- Hollow input shaft of a strain wave reducer, passing a 45 mm cable liner. It takes 4.4 Nm and turns at up to 4,800 rpm.
- Heights run from the rear end:
  - gear with a 64 mm register, 4 mm deep, and eight M3 screws on 57 mm;
  - seal for a 68 mm shaft, lip at about 8.4 mm, open to welding dust;
  - bearing, 70 mm bore, 11.8 to 18.8 mm;
  - flexible ball bearing, 58.928 mm bore and 8.64 wide, centred at 26 mm, to be held oval, 0.85 mm out and in;
  - retaining collar, 57 mm bore, gripping from 35.5 to 40 mm;
  - bearing, 55 mm bore, 40.5 to 47.5 mm;
  - seal for a 55 mm shaft, lip at about 49 mm, sheltered.
- The forearm is bolted on at 68 mm and must not be rubbed.
- The shop grinds only round forms and hardens one zone per piece. Volume is 5,000 a year.

A liner wants one smooth wall, so a single 42CrMo4 tube, already tempered, is bored to 50 mm in one pass. It ends at 67.7 mm, 0.3 short of the forearm.

The cam is part of the shaft: an ellipse of 60.65 by 57.25 mm, with 3.6 mm of wall under its low sides. An oval can't be ground here, so it is finish milled and the seats are ground true to it. A 20 degree cone in front of the lobes springs the flexible bearing oval as it is pressed on, and a 63 mm shoulder stops it.

Diameters step down from the 73 mm rear shoulder toward each end, so every bearing reaches its seat. The nose is 54.9 mm, which the front bearing passes freely.

The one hardened zone is the rear seal's track, which meets dust. The front track stays at 30 to 34 HRC, and its wear needs watching. Cones lead both seals on. Eight M3 threads 6 mm deep take the gear.

The model, in FreeCAD:

```python
"""Input shaft."""

import math
import FreeCAD as App
import Part
from FreeCAD import Vector

BREAK = 0.3  # chamfer of plain edges
LEAD_IN = 0.5  # chamfer of pilots and seats
ROOT = 0.5  # radius in turned corners
RELIEF_W, RELIEF_DEPTH = 1.1, 0.25  # groove beside a ground face
DRILL_POINT = 140
PILOT_PLAY = 0.01  # on the diameter of the gear's register, so that the gear runs true
BEARING_FIT = 0.01  # k5
COLLAR_FIT = 0.04
CAM_FIT = 0.02  # the oval keys the race, and shoulder and collar shut it in
PITCH = {3: 0.5, 4: 0.7, 5: 0.8}
LENGTH = 68
WAVE_Z = 26  # middle of the wave bearing and of the circular spline's teeth
WAVE = 0.85  # the cam stands out so far at its lobes, and in so far between them
WAVE_BORE = 58.928
WAVE_INNER_W = 8.64
REAR_BEARING, REAR_BEARING_Z = (70, 85, 7, 4, 36), 11.8  # 6714
FRONT_BEARING, FRONT_BEARING_Z = (55, 68, 7, 3.5, 34), 40.5  # 6711
WASHER_FITTED = 1.5
WASHER_Z = REAR_BEARING_Z - WASHER_FITTED
BORE, SHAFT_H = 50, LENGTH - 0.3  # it ends just under the face, and so rubs on nothing that is bolted there
NOSE_D, NOSE_LEAD_H = 54.9, 1.5  # the seal's 55 h11, which the front bearing passes freely; a cone leads the lip on
INPUT_PILOT_D, INPUT_PILOT_H = 64, 4
INPUT_PCD, INPUT_N, INPUT_M, INPUT_THREAD_DEPTH = 57, 8, 3, 6
TRACK_Z, REAR_SEAT_Z = 7.5, 11.3  # a cone leads the seal's lip from the pilot to its track, which is smaller than the bearing's seat
REAR_SHOULDER_D, REAR_SHOULDER_H, SHOULDER_D = 73, 1.2, 63
CAM_Z = WAVE_Z - WAVE_INNER_W / 2
CAM_LEAD_ANGLE = 20  # of the cone that springs the round wave bearing oval as it is pressed on
COLLAR_Z = WAVE_Z + WAVE_INNER_W / 2
COLLAR_BORE = 57
INPUT_SEAL = (68, 78, 4)


def eased(before, corner, after):
    """Where a corner's chamfer or radius begins and ends, and the middle of the radius's arc, or None."""
    p, a, b = (Vector(c[0] / 2, 0, c[1]) for c in (corner, before, after))
    back, on = (a - p).normalize(), (b - p).normalize()
    if len(corner) == 4:
        radius, half = corner[3], back.getAngle(on) / 2
        leg = radius / math.tan(half)
        middle = p + (back + on).normalize() * (radius / math.sin(half) - radius)
    else:
        leg, middle = sum(corner[2:]), None
    return p + back * leg, p + on * leg, middle


def half_section(*corners):
    """Half the section of a turned piece. A corner is (diameter, z), (diameter, z, chamfer) or (diameter, z, 0, radius)."""
    ends = [eased(corners[k - 1], corner, corners[(k + 1) % len(corners)]) for k, corner in enumerate(corners)]
    edges = []
    for k, (start, end, middle) in enumerate(ends):
        edges.append(Part.LineSegment(ends[k - 1][1], start).toShape())
        if middle:
            edges.append(Part.Arc(start, middle, end).toShape())
        elif start != end:
            edges.append(Part.LineSegment(start, end).toShape())
    return Part.Face(Part.Wire(edges))


def drilled_depth(m, thread_depth):
    """How deep the core hole of a blind thread is drilled at full diameter."""
    return thread_depth + 2 * PITCH[m]


def blind_hole(d, depth, m=None):
    """A blind hole below z = 0 that ends in the drill's point; with m, a thread of that depth above its core hole."""
    full = drilled_depth(m, depth) if m else depth
    thread = [(m, 0), (m, -depth), (d, -depth)] if m else [(d, 0)]
    section = half_section((0, 0), *thread, (d, -full), (0, -full - d / 2 / math.tan(math.radians(DRILL_POINT / 2))))
    return section.revolve(Vector(0, 0, 0), Vector(0, 0, 1), 360)


def tapped_hole(m, depth):
    return blind_hole(m - PITCH[m], depth, m)


def relief(d, side, start, shoulder):
    """Corners of the groove between a ground seat of that diameter and its shoulder, toward the shoulder; side is 1 in a bore and -1 on a shaft."""
    return [(d, start), (d + 2 * side * RELIEF_DEPTH, start), (d + 2 * side * RELIEF_DEPTH, shoulder)]


def oval(d):
    """Half axes of the ellipse that the cam makes of a circle."""
    return d / 2 + WAVE, d / 2 - WAVE


def on_cam_lead(d):
    """The corner at that diameter on the cone which runs out at the cam's lobes."""
    return d, COLLAR_Z + (oval(WAVE_BORE + CAM_FIT)[0] - d / 2) / math.tan(math.radians(CAM_LEAD_ANGLE))


rear_d, front_d, collar_d = REAR_BEARING[0] + BEARING_FIT, FRONT_BEARING[0] + BEARING_FIT, COLLAR_BORE + COLLAR_FIT
pilot_d, track_d, shoulder = INPUT_PILOT_D - PILOT_PLAY, INPUT_SEAL[0], REAR_BEARING_Z + REAR_BEARING[2]
nose = FRONT_BEARING_Z + FRONT_BEARING[2]
shaft = half_section(
    (BORE, 0, BREAK), (pilot_d, 0, LEAD_IN), (pilot_d, INPUT_PILOT_H), (track_d, TRACK_Z), (track_d, WASHER_Z), (rear_d, REAR_SEAT_Z),
    *relief(rear_d, -1, shoulder - RELIEF_W, shoulder), (REAR_SHOULDER_D, shoulder), (REAR_SHOULDER_D, shoulder + REAR_SHOULDER_H, BREAK),
    (SHOULDER_D, shoulder + REAR_SHOULDER_H, 0, ROOT), on_cam_lead(SHOULDER_D), on_cam_lead(collar_d), (collar_d, FRONT_BEARING_Z),
    *reversed(relief(front_d, -1, FRONT_BEARING_Z + RELIEF_W, FRONT_BEARING_Z)), (front_d, nose), (NOSE_D, nose),
    (NOSE_D, SHAFT_H - NOSE_LEAD_H), (NOSE_D - 2 * LEAD_IN, SHAFT_H), (BORE, SHAFT_H, BREAK)).revolve(Vector(0, 0, 0), Vector(0, 0, 1), 360)

cam_h = FRONT_BEARING_Z - CAM_Z
ellipse = Part.Ellipse(Vector(0, 0, CAM_Z), *oval(WAVE_BORE + CAM_FIT))
cam = Part.Face(Part.Wire(ellipse.toShape())).extrude(Vector(0, 0, cam_h))
waste = Part.makeCylinder(REAR_SHOULDER_D / 2, cam_h, Vector(0, 0, CAM_Z)).cut(cam)
shaft = shaft.cut(waste)

# drilled upward
hole = tapped_hole(INPUT_M, INPUT_THREAD_DEPTH).rotated(Vector(0, 0, 0), Vector(1, 0, 0), 180)
hole = hole.translated(Vector(INPUT_PCD / 2, 0, 0))
shaft = shaft.cut([hole.rotated(Vector(0, 0, 0), Vector(0, 0, 1), k * 360 / INPUT_N) for k in range(INPUT_N)])

result = shaft
Part.show(result)
```
